Design a wheel for a 12.5 kg test rover that drives on basalt dust and rock and steers by skidding. We need 16 a year.

It rolls on 150 mm over the treads. Measure from its middle plane, outboard positive; there is room from −45 to +50 mm. The axle's flange is 44 mm across with its face at +27, a 20 mm spigot 2.5 mm long, and six M3 threads on 36 mm. The fixed bearing carrier, 35 mm across, reaches out to +21, and the 50 mm drive barrel ends at −3.5. A dust ring presses 5 mm deep into a 66 mm bore that opens at −1.5. A cap with a 51 mm bore seats at +24, held by three M2.5 screws on 61 mm; its ceiling is at +34.

Loads are 75 N radial, 28 N sideways at the tread and 4.4 N m of drive.

The bearings sit inside the wheel, so the hub is a bell: 70 mm outside, 66 mm bore, open inboard. It steps down to a 3 mm end plate that bolts to the axle's face. That keeps the tread over the bearings.

The rim is 1.5 mm thick and crowned, 134 mm in the middle and 126 mm at the edges. Sixteen treads, 2 mm thick, stand 8 mm high in the middle and 4.5 mm at the edges. Over the treads the edges are 7.5 mm lower in radius, so they dig in less when the wheel skids round. Each tread has 4 mm root fillets.

Six spokes, 3 mm thick, taper from 14 to 9 mm. Even if the lowest one took the whole side load, 28 N × 38 mm at its root is about 50 MPa, far below 7075-T6's yield.

Sixteen a year do not justify a casting pattern for so thin a rim. The wheel is turned from billet, then hub, spokes and treads are milled. Hard anodising resists the grit.

The part in CadQuery (millimetres):

```python
"""Wheel."""

from math import cos, radians, sin
import cadquery as cq

WHEEL_D, WHEEL_W = 150, 76


def bolt_circle(d, count, start=45):
    return [(d / 2 * cos(radians(start + 360 * k / count)), d / 2 * sin(radians(start + 360 * k / count))) for k in range(count)]


LEAD = 0.5
CLEAR = {1.6: 1.8, 2: 2.4, 2.5: 2.9, 3: 3.4, 4: 4.5}
RIM_D, RIM_EDGE_D, RIM_T = 134, 126, 1.5
GROUSERS, GROUSER_T, GROUSER_EDGE_D, GROUSER_ROOT = 16, 2, 135, 4
SPOKES, SPOKE_T, SPOKE_W, SPOKE_R, SPOKE_FILLET = 6, 3, (14, 9), (37, 60), 5.5  # count and taper
HUB_D, HUB_BORE, HUB_WALL, HUB_FACE = 70, 66, 19, 24
HUB_BOSS_D, HUB_PLAY, HUB_RECESS_D, HUB_SEAT, HUB_TOP, HUB_PILOT = 51, 0.2, 46, 27, 30, 20
WHEEL_SCREWS = bolt_circle(36, 6, 0)
CAP_SCREWS = bolt_circle(61, 3, 45)

HUB_INSIDE = [
    (HUB_PILOT / 2, HUB_SEAT + LEAD),
    (HUB_PILOT / 2 + LEAD, HUB_SEAT),
    (HUB_RECESS_D / 2, HUB_SEAT),
    (HUB_RECESS_D / 2, HUB_WALL + LEAD),
    (HUB_RECESS_D / 2 + LEAD, HUB_WALL),
    (HUB_BORE / 2, HUB_WALL),
    (HUB_BORE / 2, -SPOKE_T / 2 + LEAD),
    (HUB_BORE / 2 + LEAD, -SPOKE_T / 2),
]


def wheel_web():
    """The bell-shaped hub and its tapered spokes."""
    rim, web, boss = (RIM_D - RIM_T) / 2, SPOKE_T / 2, (HUB_BOSS_D - HUB_PLAY) / 2
    inner, outer = SPOKE_R[0] - 2, SPOKE_R[1] + 1
    centre = (
        cq.Workplane("XZ")
        .polyline([*HUB_INSIDE, (rim, -web), (rim, web), (HUB_D / 2, web), (HUB_D / 2, HUB_FACE), (boss, HUB_FACE), (boss, HUB_TOP), (HUB_PILOT / 2, HUB_TOP)])
        .close()
        .revolve(360, (0, 0, 0), (0, 1, 0))
    )
    base = cq.Workplane("XY", origin=(0, 0, -SPOKE_T))
    windows = base.circle(SPOKE_R[1]).circle(SPOKE_R[0]).extrude(2 * SPOKE_T)
    spoke = (
        cq.Workplane("XY", origin=(0, 0, -SPOKE_T))
        .polyline([(inner, -SPOKE_W[0] / 2), (outer, -SPOKE_W[1] / 2), (outer, SPOKE_W[1] / 2), (inner, SPOKE_W[0] / 2)])
        .close()
        .extrude(2 * SPOKE_T)
    )
    for k in range(SPOKES):
        windows = windows.cut(spoke.rotate((0, 0, 0), (0, 0, 1), 360 * k / SPOKES))
    windows = windows.edges("|Z").fillet(SPOKE_FILLET)
    return centre.cut(windows.rotate((0, 0, 0), (0, 0, 1), 90))


half = WHEEL_W / 2


def crowned(plane, outer_edge, outer, inner_edge, inner):
    """A closed profile between two arcs, given by their radii at the edges and the middle."""
    return (
        plane.moveTo(outer_edge, -half)
        .threePointArc((outer, 0), (outer_edge, half))
        .lineTo(inner_edge, half)
        .threePointArc((inner, 0), (inner_edge, -half))
        .close()
    )


# crowned rim
wheel = crowned(
    cq.Workplane("XZ"), RIM_EDGE_D / 2, RIM_D / 2, RIM_EDGE_D / 2 - RIM_T, RIM_D / 2 - RIM_T
).revolve(360, (0, 0, 0), (0, 1, 0))

grouser = crowned(
    cq.Workplane("XZ", origin=(0, GROUSER_T / 2, 0)),
    GROUSER_EDGE_D / 2, WHEEL_D / 2, (RIM_EDGE_D - RIM_T) / 2, (RIM_D - RIM_T) / 2,
).extrude(GROUSER_T)
for k in range(GROUSERS):
    wheel = wheel.union(grouser.rotate((0, 0, 0), (0, 0, 1), 360 * k / GROUSERS))
wheel = (
    wheel.edges()
    .filter(lambda e: e.Length() > WHEEL_W and abs(e.positionAt(0.5).Length - RIM_D / 2) < 0.1)
    .fillet(GROUSER_ROOT)
)

wheel = wheel.union(wheel_web())
wheel = wheel.cut(
    cq.Workplane("XY", origin=(0, 0, HUB_TOP))
    .pushPoints(WHEEL_SCREWS)
    .circle(CLEAR[3] / 2)
    .extrude(HUB_SEAT - HUB_TOP)
)
wheel = wheel.cut(
    cq.Workplane("XY", origin=(0, 0, HUB_FACE))
    .pushPoints(CAP_SCREWS)
    .circle(2.5 / 2)
    .extrude(HUB_WALL - HUB_FACE)
)

result = wheel
```
